- 100 a year of a shell that spreads a walking trainer's support arm over the wearer's right hip and carries padding.
- Datum: x outward from the wearer's middle, y forward from the hip axis, z from the arm's mid-height.
- The arm is 62 high. Its inner face runs at x = 188 back to y = −66, at 45° to (148, −106), then inward along y = −106 to x = 100.
- M5 threads: in the side face at y = ±21, z = 0, shared with the waist belt; in the back face at x = 109.5, z = −22, shared with a shoulder strap.
- Twenty-two places for hip screws with 8.5 heads, y = −42 to 98 in steps of 14, z = ±15. A screw must go in and out with your part fitted.
- The backpack stands behind the arm; forward of y = −112 it starts at z = +63. It does not move sideways with the arm.
- The belt pulls forward with 300 N when a helper catches the wearer.

The shell follows the arm's inner face, which bends in one direction only. It is therefore cut from 3 mm ABS sheet and bent warm over a simple former; a mould would not pay at this number.

Its bends have middle radii of 30.5 and 18.5 mm. It spans z = −114 to +60, far beyond the 62 mm arm, so the load spreads over the hip, and it stays 3 mm under the backpack. The lower front corner is cut back and rounded.

Three 5.5 mm holes take the M5 screws. At 300 N the two belt screws press on their holes with 150 / (5 × 3) = 10 MPa at most, even without the clamping. Fourteen 9.5 mm holes let the 8.5 mm heads of the hip screws pass, so the hip can be moved along the arm without taking the shell off. The other eight places lie in front of the shell: its edge at y = 50 stays 1.75 mm behind the heads at y = 56.

The model, in CadQuery:

```python
"""Right hip wing."""

import math
import cadquery as cq

SEAM_X = 225
CLEARANCE = {3: 3.4, 4: 4.5, 5: 5.5, 6: 6.6}
CAP_HEAD = {3: 5.5, 4: 7, 5: 8.5, 6: 10}
DISC_Z = -27
SHELL_T = 3
ARM_Z = 1046
ARM_T = 10
ARM_X = SEAM_X + DISC_Z
ARM_ROOT_Y = -106
ARM_ROOT = (136, 158)
ARM_ROWS = 15
ARM_PITCH = 14
LUG_SCREW = (109.5, -22)
WING_Z, WING_TOP = 932, 1106
PACK_Y = -125


def outline(points):
    """A polygon; a third number rounds that corner."""
    sketch = cq.Sketch().polygon([p[:2] for p in [*points, points[0]]])
    for x, y, radius in (p for p in points if len(p) > 2):
        sketch = sketch.vertices(cq.selectors.NearestToPointSelector((x, y, 0))).fillet(radius).reset()
    return sketch


ARM_IN = ARM_X - ARM_T
ARM_SLANT = ARM_X - ARM_ROOT[1]  # the arm turns in at 45 degrees by this much
ARM_HOLES = [(k * ARM_PITCH, z) for k in range(-3, 8) for z in (-ARM_ROWS, ARM_ROWS)]
WING_SCREWS = [(1.5 * ARM_PITCH, 0), (-1.5 * ARM_PITCH, 0)]  # they hold waist belt and wing on the arm


def wing_path(depth, radii=(32, 20)):
    """The line that lies so far inside the pelvic arm."""
    lean, (side, rear) = depth * math.tan(math.radians(22.5)), radii
    return [
        (ARM_IN - depth, 58),
        (ARM_IN - depth, ARM_ROOT_Y + ARM_SLANT + lean, side - depth),
        (ARM_IN - ARM_SLANT - lean, ARM_ROOT_Y + depth, rear - depth),
        (84, ARM_ROOT_Y + depth),
    ]


WING_FRONT = 50
CUSHION_Z = 985
WING_CREST = [(WING_FRONT, WING_TOP - 4, 16), (-45, WING_TOP), (-120, WING_TOP)]
KEY_HOLES, KEY_HOLE = [(y, z) for y, z in ARM_HOLES if y < WING_FRONT], CAP_HEAD[5] + 1  # the hip bracket's screws go in and out through wing and padding


def make_right_hip_wing():
    section = outline([*wing_path(SHELL_T), *reversed(wing_path(0))])
    side_view = [(-120, WING_Z), (30, WING_Z, 30), (WING_FRONT, CUSHION_Z, 30), *WING_CREST]
    side = outline([(y, z - ARM_Z, *r) for y, z, *r in side_view])

    shell = (
        cq.Workplane("XY", origin=(0, 0, -200))
        .placeSketch(section)
        .extrude(WING_TOP - ARM_Z + 200)
        .intersect(cq.Workplane("YZ").placeSketch(side).extrude(ARM_X))
    )

    for diameter, points in ((CLEARANCE[5], WING_SCREWS), (KEY_HOLE, KEY_HOLES)):
        shell = shell.cut(
            cq.Workplane("YZ", origin=(150, 0, 0))
            .pushPoints(points)
            .circle(diameter / 2)
            .extrude(ARM_X - 150)
        )

    return shell.cut(
        cq.Workplane("XZ").moveTo(*LUG_SCREW).circle(CLEARANCE[5] / 2).extrude(-PACK_Y)
    )


result = make_right_hip_wing()
```
